Thin reinforcing bar, up to 7 mm, is wrapped round a pin at the centre of a bending machine, and the pin sets an inside radius of 14 mm. It drops by hand into a 40 mm socket, 48 mm deep, in the machine's spindle. The disc on which the bar lies is 2 mm higher than the socket's mouth, and the bar must not catch on a step there. The bar pushes sideways with less than 1 kN and rubs as it wraps, with scale and grit on it. The pin is changed many times a day and left out in the rain. Plan for 600 pins a year, one with each machine.

The radius fixes the post at 28 mm. Even with 1 kN acting 30 mm up, the stress at its foot is 30,000 / 2,155 = 14 MPa, so wear decides the material. I take 42CrMo4, turned from bar in one piece and hardened.

The shank is 39.8 mm, which leaves 0.2 mm in the socket: loose enough to lift out by hand with grit about, close enough to stand upright. It is 50 mm long, so it stands on the socket's floor and its shoulder comes level with the disc. The bar then lies level on both.

A 3 mm radius joins post and shoulder, so the hardened corner isn't sharp. The post stands 60 mm above the disc. A 1 mm chamfer at the foot finds the socket, and a 2 mm one at the top spares the operator's hands. The shoulder's outer edge has a 0.5 mm chamfer, turned before the pin is hardened: left sharp, it could cut a hand or catch the bar.

The model, in OpenSCAD:

```openscad
// Centre pin 28.

$fn = 96;

WORK_HEIGHT = 50;  // top of the disc over the socket's floor
LEAD_IN = 1;
SHANK_D = 39.8;
TOOL_L = 60;
POST_ROOT = 3;
CENTRE_PIN_D = 28;
POST_CHAMFER = 2;
SHOULDER_CHAMFER = 0.5;  // spares hands and bar a sharp edge

d = CENTRE_PIN_D;
shank = WORK_HEIGHT;
top = shank + TOOL_L;

rotate_extrude()
    polygon(concat(
        [
            [0, 0],
            [SHANK_D / 2 - LEAD_IN, 0],
            [SHANK_D / 2, LEAD_IN],
            [SHANK_D / 2, shank - SHOULDER_CHAMFER],
            [SHANK_D / 2 - SHOULDER_CHAMFER, shank]
        ],
        // root fillet, from the shoulder up into the post
        [for (i = [0 : 24])
            let (a = 270 - i * 90 / 24)
            [d / 2 + POST_ROOT + POST_ROOT * cos(a),
             shank + POST_ROOT + POST_ROOT * sin(a)]],
        [
            [d / 2, top - POST_CHAMFER],
            [d / 2 - POST_CHAMFER, top],
            [0, top]
        ]
    ));
```
